- The lower arm of a robot carries its cables and their plug connections on its right side. This part encloses them and opens for service.
- Datum: elbow axis; x forward, z up along the arm, heights outward from the machined seat.
- Seat outline: radius about 71 mm round the elbow axis, then down the arm's two edges.
- Lower limit: a step in the casting along the line from (−120, −233) to (100, −297).
- Threads M3, 7 mm deep, at (63.5, 0), (−63.5, 0), (33, −209) and (−70, −146).
- A pocket in the seat, 0.8 mm deep and 14 mm wide, runs forward from (68.5, 0) and has room for the stub of a moulding gate under the rim.
- Six plug and hose connections lie in two layers at z −165, x −47 to 1, with centres up to 17 mm off the seat.
- A cable clip 16 mm high stands at z −107.
- The arm swings at up to about 250°/s; no outside load apart from knocks.
- Dry, slightly dusty hall.
- Quantity: 1,200 a year.

What sets the depth is the plugs, with centres up to 17 mm off the seat. The cover rises 28 mm at most. With its 3 mm wall, about 24 mm of depth is left for the plugs, which also clears the 16 mm clip.

It is injection moulded in ABS. The shape is about 350 mm long, curved in both directions and needed 1,200 times a year, which pays for a mould and leaves no painting.

The lower end follows the casting's sloping step with a gap of 0.4 mm at the seat, which the lean of its edge opens to about 0.9 mm at the outer surface. It has no end wall, as the step closes the space. This edge leans 3.5° so that the mould halves can shut along it.

Four screws hold it, two beside the elbow axis and two in the lower half. They sit in wells with 2 mm floors that rest on the seat, so tightening them does not bend the shell. Taking out these four opens every connection at once.

The part in build123d (millimetres):

```python
"""Right arm cover.

The origin lies on the axis at the arm's lower end: the elbow axis is at z 445 and the seat at y -75, with outward toward -y.
"""

import math
from bisect import bisect
from collections import namedtuple
from functools import cache
from itertools import accumulate
from build123d import *

J2_X, J2_Z = 30, 395
LOWER_ARM = 445
FOREARM = 430
J4_SEAM = 287
BARREL = 58.5  # half the width of the arm's lower end
CENTRE = (0, 0)
J2_AT = (J2_X, J2_Z)
J3_ON_ARM = (0, LOWER_ARM)
DRAFT = math.tan(math.radians(1.5))
SHUT_OFF = math.tan(math.radians(3.5))  # the lean of edges where the halves of a mould or die shut on each other
STOCK = 2  # left on cast faces that are machined
CLEAR = {2: 2.4, 2.5: 2.9, 3: 3.4, 4: 4.5, 5: 5.5, 6: 6.6, 8: 9}


def way_of(way):
    return Vector(*(float(way[0] + "1") * (axis == way[1]) for axis in "XYZ"))


def point(way, level, at=CENTRE):
    return Vector(*{"X": (level, at[0], at[1]), "Y": (at[0], level, at[1]), "Z": (at[0], at[1], level)}[way[1]])


def spot(way, level, at=CENTRE, turn=0):
    """A place on a face, z along its way; x lies at the angle turn among the face's points."""
    return Location(Plane(point(way, level, at), point(way, 0, polar(1, turn)), way_of(way)))


def polar(radius, angle, at=CENTRE):
    return at[0] + radius * math.cos(math.radians(angle)), at[1] + radius * math.sin(math.radians(angle))


def ring(circle, count, first=0, at=CENTRE):
    return [polar(circle / 2, first + 360 * k / count, at) for k in range(count)]


def oblong(u0, u1, v0, v1, radius=0):
    return [(u0, v0, radius), (u1, v0, radius), (u1, v1, radius), (u0, v1, radius)]


def corners(outline, grow=0):
    """An outline of points (u, v, corner radius), grown all round: for each corner its point, or the start, middle and end of its arc."""
    spots = [Vector(p[0], p[1]) for p in outline]
    sense = math.copysign(1, sum(a.cross(b).Z for a, b in zip(spots, spots[1:] + spots[:1])))
    out = []
    for k, p in enumerate(spots):
        a, b = (spots[k - 1] - p).normalized(), (spots[(k + 1) % len(spots)] - p).normalized()
        half, inward, convex = math.acos(a.dot(b)) / 2, (a + b).normalized(), math.copysign(1, sense * b.cross(a).Z)
        p = p - inward * (convex * grow / math.sin(half))
        radius = max(outline[k][2] + convex * grow, 0.3) if any(outline[k][2:]) else 0
        leg = radius / math.tan(half)
        out.append([p + a * leg, p + inward * (radius / math.sin(half) - radius), p + b * leg] if radius else [p])
    return [[(v.X, v.Y) for v in corner] for corner in out]


def contour(way, level, outline, grow=0):
    bends = [[point(way, level, p) for p in corner] for corner in corners(outline, grow)]
    edges = []
    for corner, following in zip(bends, bends[1:] + bends[:1]):
        edges += [Edge.make_three_point_arc(*corner)] if len(corner) > 1 else []
        edges += [Edge.make_line(corner[-1], following[0])] if (corner[-1] - following[0]).length > 1e-6 else []
    return Wire(edges)


def prism(axis, start, end, outline, grow=0, draft=0):
    """An outline drawn out along an axis; with draft it widens toward the end."""
    way = "+" + axis
    foot = contour(way, start, outline, grow)
    if draft:
        return Solid.make_loft([foot, contour(way, end, outline, grow + draft * abs(end - start))], ruled=True)
    return Solid.extrude(Face(foot), point(way, end - start))


def turned(profile):
    """A solid of revolution about z from points (diameter, z)."""
    return Solid.revolve(Face(Wire.make_polygon([(d / 2, 0, z) for d, z in profile])), 360, Axis.Z)


def disc(axis, start, end, d, at=CENTRE, draft=0):
    high = abs(end - start)
    return spot("+-"[end < start] + axis, start, at, 7) * turned([(0, 0), (d, 0), (d + 2 * draft * high, high), (0, high)])


def quarter(row, end, side, knee):
    """Flank, corner and crown of a skin's section, from the parting to the middle of one side."""
    tips = Vector(row[0], 0, row[1]), Vector(row[2], 0, row[3])
    middle, half, width = (tips[0] + tips[1]) / 2, (tips[0] - tips[1]).length / 2, row[4 if side > 0 else 5]
    lean, drop, blend = row[6 + 3 * end:9 + 3 * end]
    at = lambda u, y: middle + (tips[end] - middle) * (u / half) + Vector(0, side * y, 0)
    bend, corner = at(half - DRAFT * knee * (width - drop), knee * (width - drop)), at(half - lean, width - drop)
    brow = at(ROUND * (half - lean), width)
    a, b = (corner + (p - corner).normalized() * blend for p in (bend, brow))
    return [(tips[end], bend, a) if knee == ROUND else (tips[end], bend, bend, a), (a, corner, b), (b, brow, at(0, width))]


def run_of(row, knee, quarters):
    curves = []
    for end, side, back in quarters:
        part = quarter(row, end, side, knee)
        curves += [c[::-1] for c in part[::-1]] if back else part
    return [Edge.make_bezier(*c) for c in curves]


def even(rows):
    """Rows at even steps, on curves that pass through the given ones and never overshoot them."""
    steps = [(math.dist(a[:2], b[:2]) + math.dist(a[2:4], b[2:4])) / 2 for a, b in zip(rows, rows[1:])]
    rates = [[(v - u) / h for u, v in zip(a, b)] for a, b, h in zip(rows, rows[1:], steps)]
    slopes = [rates[0], *([2 * p * q / (p + q) if p * q > 0 else 0 for p, q in zip(a, b)] for a, b in zip(rates, rates[1:])), rates[-1]]
    run, count, out = [0, *accumulate(steps)], max(round(sum(steps) / 22), 4), []
    for i in range(count + 1):
        k = min(bisect(run, run[-1] * i / count), len(steps)) - 1
        t, h = (run[-1] * i / count - run[k]) / steps[k], steps[k]
        out.append([(1 + 2 * t) * (1 - t) ** 2 * a + t * (1 - t) ** 2 * h * p + t * t * (3 - 2 * t) * b + t * t * (t - 1) * h * q
                    for a, b, p, q in zip(rows[k], rows[k + 1], slopes[k], slopes[k + 1])])
    return out


def inner(row, wall):
    x0, z0, x1, z1, left, right, *shape = row
    share = wall / math.hypot(x1 - x0, z1 - z0)
    dx, dz, shrink = (x1 - x0) * share, (z1 - z0) * share, 1 - wall / left
    shape = [max(v - 0.3 * wall, 1) if k % 3 == 2 else v * shrink for k, v in enumerate(shape)]
    return [x0 + dx, z0 + dz, x1 - dx, z1 - dz, left - wall, right - wall, *shape]


ROUND, SQUARE = 0.366, 0.85  # where a flank begins to turn in


@cache
def skin(rows, wall=0, barrels=(), knee=ROUND):
    """A link's outer body, or with a wall the room in it. A row is the section between two points of the side outline:
    (x, z, x, z, left width, right width, then for each of the two edges: lean of the flank, drop of the crown, blend).
    barrels: the rows (0, -1) that are closed by half a turn about their middle."""
    rows = even([inner(row, wall) if wall else row for row in rows])
    body = Solid.make_loft([Wire(run_of(row, knee, ((0, 1, 0), (1, 1, 1), (1, -1, 0), (0, -1, 1)))) for row in rows])
    faces = list(body.faces())
    for k in barrels:
        edges = run_of(rows[k], knee, ((0, -1, 1), (0, 1, 0)))
        middle = Vector(rows[k][0] + rows[k][2], 0, rows[k][1] + rows[k][3]) / 2
        onward = Vector(0, 1, 0).cross(Vector(rows[k][0], 0, rows[k][1]) - middle).dot(middle - body.center())
        faces.remove(min((f for f in faces if len(f.edges()) > 4), key=lambda f: (f.center() - middle).length))
        faces += [Face.revolve(edge, 180, Axis(middle, (0, onward, 0))) for edge in edges]
    return Solid(Shell(faces)) if barrels else body


TURRET_Z = 198
SUPPORT_FACE = -75  # where the right covers sit
SHOULDER_RIM = 102
SHOULDER_ROWS = ((110.5, TURRET_Z - STOCK, -110.5, TURRET_Z - STOCK, 110, 110, 30, 29.5, 29, 30, 29.5, 29),
                 (108, 228, -110.5, 228, 111, 111, 31, 29, 28, 30, 29, 29),
                 (99, 262, -109, 266, 112, 112, 31, 23, 22, 32, 28, 28),
                 (92, 292, -102, 310, 114, 114, 27, 15, 16, 32, 24, 26),
                 (95.5, 318, -90, 366, 116.5, 116.5, 24, 9, 11, 29, 15, 19),
                 (104, 337, -66, 414, 117, 117, 24, 7, 8, 24.5, 8, 10),
                 (*polar(93, -30, J2_AT), *polar(93, 150, J2_AT), 117, 117, 24, 7, 8, 24, 7, 8))
LEFT_SHOULDER_ZONE = [(135, 400), (76, 342, 50), (-20, 342, 60), (-85, 386), (-85, 500), (135, 500)]
LEFT_SHOULDER_SCREWS = [*(polar(61.5, a, J2_AT) for a in (-20, 48, 120)), (-37, 372)]
RIGHT_SHOULDER_ZONE = [(125, 212), (25, 212, 6.5), (25, 245, 5), (-25, 245, 5), (-25, 212, 6.5), (-125, 212), (-125, 500), (125, 500)]
RIGHT_SHOULDER_SCREWS = [(35, 460), (63, 300), (69, 236), (-71, 236), (-58, 372)]
LEFT_SHOULDER_GATE, RIGHT_SHOULDER_GATE = (99.5, J2_Z), (107.5, J2_Z)


def shoulder_skin(wall=0):
    return skin(SHOULDER_ROWS, wall, (-1,))


ARM_RIM = 90
ARM_ROWS = ((85, 0, -85, 0, BARREL, BARREL, 2.5, 0.2, 3, 2.5, 0.2, 3),
            (80, 30, -86.5, 30, BARREL, BARREL, 3.5, 0.2, 4, 5, 0.2, 5),
            (68, 60, -88, 60, BARREL, BARREL, 6, 0.2, 5, 8, 0.2, 6),
            (54.5, 100, -89.5, 106, BARREL, BARREL, 7, 0.3, 5, 11, 0.3, 7),
            (49, 128, -90.5, 145, 63, 63, 6, 1.5, 6, 12, 2, 8),
            (46.5, 160, -91, 194, 80, 81, 5, 3, 7, 12, 5, 10),
            (45.5, 200, -88, 248, 96, 97, 5, 5, 8, 12, 8, 11),
            (47, 255, -84, 298, 101.5, 102.5, 5, 7, 9, 11, 8, 12),
            (55.5, 330, -80.5, 352, 102, 103, 6, 8, 11, 9, 8, 12),
            (67, 395, -78, 402, 102, 103, 7, 8, 12, 8, 8, 12),
            (*polar(76, -6, J3_ON_ARM), *polar(76, 174, J3_ON_ARM), 102, 103, 7, 8, 12, 7, 8, 12))
LEFT_ARM_ZONE = [(95, 206), (-15, 238, 260), (-120, 320), (-120, 540), (95, 540)]
BAY_SCREWS = [(42, 343), (-63, 372)]
LEFT_ARM_SCREWS = [*ring(118, 4, 0, J3_ON_ARM)[:3], (27, 240), (-65, 299), *BAY_SCREWS]
RIGHT_ARM_ZONE = [(-120, 212), (100, 148), (100, 540), (-120, 540)]
RIGHT_ARM_SCREWS = [(63.5, LOWER_ARM), (-63.5, LOWER_ARM), (33, 236), (-70, 299)]
LEFT_ARM_GATE, RIGHT_ARM_GATE = (65.5, LOWER_ARM), (68.5, LOWER_ARM)


def arm_skin(wall=0):
    return skin(ARM_ROWS, wall, (0, -1))


FORE_BACK = J4_SEAM + 1
FORE_RIM = 43
FORE_SUPPORT = -37
FORE_ROWS = ((FORE_BACK, 53, FORE_BACK, -56, 57, 53, 10, 0.2, 3, 11, 0.2, 3),
             (350, 51.5, 350, -54, 56.5, 50, 9.5, 0.2, 3, 10, 0.2, 3),
             (400, 50, 400, -51.5, 55.5, 46.5, 8.5, 0.2, 3, 9, 0.2, 3),
             (FOREARM, 49, FOREARM, -49, 55, 45, 8, 0.2, 3, 8, 0.2, 3))
RIGHT_FORE_SCREWS = [(298, 40), (298, -42), (461, 25), (457, -29)]
LEFT_FORE_SCREWS = RIGHT_FORE_SCREWS + [(382, 38), (382, -40)]
FORE_GATE = (475.5, 0)


def fore_skin(wall=0):
    return skin(FORE_ROWS, wall, (-1,), SQUARE)


Cover = namedtuple("Cover", "skin rim zone screws wall gate closed blister", defaults=[False, None])
FORE_ZONE = oblong(FORE_BACK, 500, -70, 70)
BLISTER, BLISTER_TOP = [(280, -41), (364, -41, 20), (364, 1, 20), (280, 1)], -59
COVERS = {
    "Left shoulder cover": Cover(shoulder_skin, SHOULDER_RIM, LEFT_SHOULDER_ZONE, LEFT_SHOULDER_SCREWS, 2.5, LEFT_SHOULDER_GATE),
    "Right shoulder cover": Cover(shoulder_skin, SUPPORT_FACE, RIGHT_SHOULDER_ZONE, RIGHT_SHOULDER_SCREWS, 3, RIGHT_SHOULDER_GATE),
    "Left arm cover": Cover(arm_skin, ARM_RIM, LEFT_ARM_ZONE, LEFT_ARM_SCREWS, 2.5, LEFT_ARM_GATE),
    "Right arm cover": Cover(arm_skin, SUPPORT_FACE, RIGHT_ARM_ZONE, RIGHT_ARM_SCREWS, 3, RIGHT_ARM_GATE),
    "Left forearm cover": Cover(fore_skin, FORE_RIM, FORE_ZONE, LEFT_FORE_SCREWS, 2, FORE_GATE, True),
    "Right forearm cover": Cover(fore_skin, FORE_SUPPORT, FORE_ZONE, RIGHT_FORE_SCREWS, 2, FORE_GATE, True, BLISTER),
}
COVER_GAP, WELL_D, WELL_FLOOR = 0.4, 6.4, 2


def blister_foot(body):
    """The edges where the blister rises from the skin."""
    low, high = BLISTER[0][1] - 1, BLISTER[-1][1] + 1
    return [e for e in body.edges() if all(BLISTER_TOP + 1 < p.Y < FORE_SUPPORT - 1 and p.X < BLISTER[1][0] + 1 and low < p.Z < high for p in (e @ 0, e @ 1))]


@cache
def cover_outside(name):
    cover = COVERS[name]
    side = math.copysign(1, cover.rim)
    with BuildPart() as outside:
        add(cover.skin())
        if cover.blister:
            add(prism("Y", cover.rim, BLISTER_TOP, cover.blister, 1, -0.1))
        add(prism("Y", cover.rim, cover.rim + side * 50, cover.zone, -COVER_GAP, -DRAFT if cover.closed else -SHUT_OFF), mode=Mode.INTERSECT)
        if cover.blister:
            fillet(blister_foot(outside.part), cover.wall / 2)
        well = turned([(0, -1), (CLEAR[3], -1), (CLEAR[3], WELL_FLOOR), (WELL_D, WELL_FLOOR), (WELL_D + 2, 50), (0, 50)])
        add([spot("+Y" if side > 0 else "-Y", cover.rim, at, 50) * well for at in cover.screws], mode=Mode.SUBTRACT)
    return outside.part


@cache
def cover_inside(name):
    cover = COVERS[name]
    side = math.copysign(1, cover.rim)
    with BuildPart() as inside:
        add(cover.skin(cover.wall))
        if cover.blister:
            add(prism("Y", cover.rim, BLISTER_TOP + cover.wall, cover.blister, 1 - cover.wall, -0.1))
        if cover.closed:
            add(prism("Y", cover.rim - side, cover.rim + side * 50, cover.zone, -COVER_GAP - cover.wall, -DRAFT), mode=Mode.INTERSECT)
            end_wall = [e for e in inside.faces().sort_by(Axis.X)[0].edges() if side * (e.center().Y - cover.rim) > 0]
            fillet(end_wall + [e for e in inside.edges() if e.center().Y < BLISTER_TOP + cover.wall + 0.1 and e not in end_wall], cover.wall / 2)
        add([disc("Y", cover.rim - side * 2, cover.rim + side * 50, WELL_D + 3.4, at, 0.02) for at in cover.screws], mode=Mode.SUBTRACT)
    return inside.part


name = "Right arm cover"

with BuildPart() as shell:
    add(cover_outside(name))
    add(cover_inside(name), mode=Mode.SUBTRACT)

result = shell.part
```
